Design the housing that joins a stepper motor, a planetary stage and a rotary valve. Datum: motor face z = 0, z forward along the valve's axis, y up (mm).

- Motor: 42 square, four M3 on 31 square, tapped 4.5 deep; M3 x 25 screws from the front.
- Lid 37.97 diameter, z 0 to 3; steel ring gear 38.09 diameter, z 3 to 9.5, which must stay tight with the housing 50 K warmer.
- Planet carrier: 28 diameter, z 9.4 to 12.4; two bearings 16 x 5, z 13 to 23.
- Valve: flange face at z 25, spigot 13.97 diameter and 1.5 long; M2.5 screws on radius 16.5 at 90, 210 and 330°; 2 mm dowel at x 0, y -16.5.
- Support below, at y -21: M3 at x ±10.5, z 20; 2 mm dowels at x ±9.5, z 13.5, standing out 2.
- Torque up to 1.5 N m.
- 1,500 a year.

Gears, bearings and valve must share one axis, so all the seats are bored in one set-up from the motor's side, stepping down: 38 for lid and ring, 32 for the carrier, 16 for the bearings and 14 for the valve's spigot. The step at z 9.5 stops the ring gear.

The housing is a 42 mm square block of 6061-T6, 25 long, flush with the motor. Aluminium outgrows steel by about 38 x 50 x 11·10⁻⁶ = 0.02 when 50 K warmer, so a ring 0.09 larger than its bore stays tight.

The walls beside the ring are only 2 thick, but the corners are solid and take the motor's screws. Their heads sink 4 into the front, so that M3 x 25 screws enter the motor by 4.

The valve's dowel is pressed in 4 deep. The support's dowels enter reamed holes in the underside with 0.03 of play.

The model, in CadQuery:

```python
"""Gear housing."""

import math
import cadquery as cq

LEAD_IN, MOUTH = 0.3, 0.25  # chamfers at bores and reamed holes; at tapped holes
SLIP = 0.03
RING_PRESS = 0.01
CLEAR = {2: 2.4, 2.5: 2.9, 3: 3.4}
TAP_DRILL = {2: 1.6, 2.5: 2.05, 3: 2.5, 4: 3.3}
DRILL_POINT, REAM_STOCK, REAM_ROOM = 140, 0.2, 0.6
FRAME_TAP = (3, 7, 8.5)
VALVE_TAP = (2.5, 6, 7.5)
DOWEL_SEAT = 4
DOWEL_SOCKET = 2.2
EAR_Y = 11.5
MOTOR_W = 42
MOTOR_R = 5
MOTOR_HOLES = 31
VALVE_MOTOR_Y = 36.5
HOUSING_SCREW_X, HOUSING_SCREW_Y, HOUSING_PIN_X, HOUSING_PIN_Y = 10.5, 16.5, 9.5, 23
CAP_BORE_D = 6
HOUSING_L = VALVE_MOTOR_Y - EAR_Y
RING_D = 38
RING_W = 6.5
LID_T = 3
MOTOR_SCREW_SINK = 4  # an M3 x 25 then enters the motor by 4
CHAMBER_D = 32
CHAMBER_END = 13
SPIGOT_D = 14
B688_D = 16
B688_W = 5
FLANGE_SCREW_R = 16.5
FLANGE_SCREW_AT = (90, 210, 330)
SEAT_PIN_AT = (0, -FLANGE_SCREW_R)  # one dowel clocks the valve on the housing within 0.09 degrees, and one way only
PIN_D = 2
SIDES = (-1, 1)
MOTOR_CORNERS = [(a * MOTOR_HOLES / 2, b * MOTOR_HOLES / 2) for a in SIDES for b in SIDES]


def polar(radius, angle):
    return radius * math.cos(math.radians(angle)), radius * math.sin(math.radians(angle))


def turned(profile):
    """A solid of revolution about z through (radius, z) points."""
    return cq.Workplane("XZ").polyline(profile).close().revolve(360, (0, 0, 0), (0, 1, 0))


def placed(tool, plane, points):
    """Copies of a tool at points of a workplane, its z along the normal."""
    return plane.pushPoints(points).eachpoint(lambda loc: tool.val().moved(loc), True)


def drill_point(d):
    return d / 2 / math.tan(math.radians(DRILL_POINT / 2))


def stepped(d, length, core, depth, mouth):
    """A hole of diameter d, tapped or reamed over length in a drilled hole of diameter core."""
    return turned([(0, 0), (d / 2 + mouth, 0), (d / 2, -mouth), (d / 2, -length), (core / 2, -length), (core / 2, -depth), (0, -depth - drill_point(core))])


def tapped(m, length, depth, mouth=MOUTH):
    return stepped(m, length, TAP_DRILL[m], depth, mouth)


def reamed(d, length):
    return stepped(d, length, round(d - REAM_STOCK, 1), length + REAM_ROOM, LEAD_IN)


def housing_bore_profile():
    """From the motor's side: ring seat, room for the carrier, bearing seat, and the valve's pilot."""
    seat, bearing, shoulder = LID_T + RING_W, (B688_D - RING_PRESS) / 2, CHAMBER_END + 2 * B688_W
    return [(RING_D / 2 + LEAD_IN, 0), (RING_D / 2, LEAD_IN), (RING_D / 2, seat), (CHAMBER_D / 2, seat), (CHAMBER_D / 2, CHAMBER_END),
            (bearing + LEAD_IN, CHAMBER_END), (bearing, CHAMBER_END + LEAD_IN), (bearing, shoulder), (SPIGOT_D / 2, shoulder),
            (SPIGOT_D / 2, HOUSING_L - LEAD_IN), (SPIGOT_D / 2 + LEAD_IN, HOUSING_L)]


top = cq.Workplane("XY", origin=(0, 0, HOUSING_L))
side = cq.Workplane("XZ", origin=(0, -MOTOR_W / 2, 0))

housing = (
    cq.Workplane("XY")
    .rect(MOTOR_W, MOTOR_W)
    .extrude(HOUSING_L)
    .edges("|Z")
    .fillet(MOTOR_R)
    .cut(turned([(0, 0), *housing_bore_profile(), (0, HOUSING_L)]))
    .faces(">Z")
    .workplane(origin=(0, 0, HOUSING_L))
    .pushPoints(MOTOR_CORNERS)
    .cboreHole(CLEAR[3], CAP_BORE_D, MOTOR_SCREW_SINK)
    .cut(placed(tapped(*VALVE_TAP), top, [polar(FLANGE_SCREW_R, a) for a in FLANGE_SCREW_AT]))
    .cut(placed(reamed(PIN_D, DOWEL_SEAT), top, [SEAT_PIN_AT]))
    .cut(placed(tapped(*FRAME_TAP), side, [(s * HOUSING_SCREW_X, VALVE_MOTOR_Y - HOUSING_SCREW_Y) for s in SIDES]))
    .cut(placed(reamed(PIN_D + SLIP, DOWEL_SOCKET), side, [(s * HOUSING_PIN_X, VALVE_MOTOR_Y - HOUSING_PIN_Y) for s in SIDES]))
)

result = housing
```
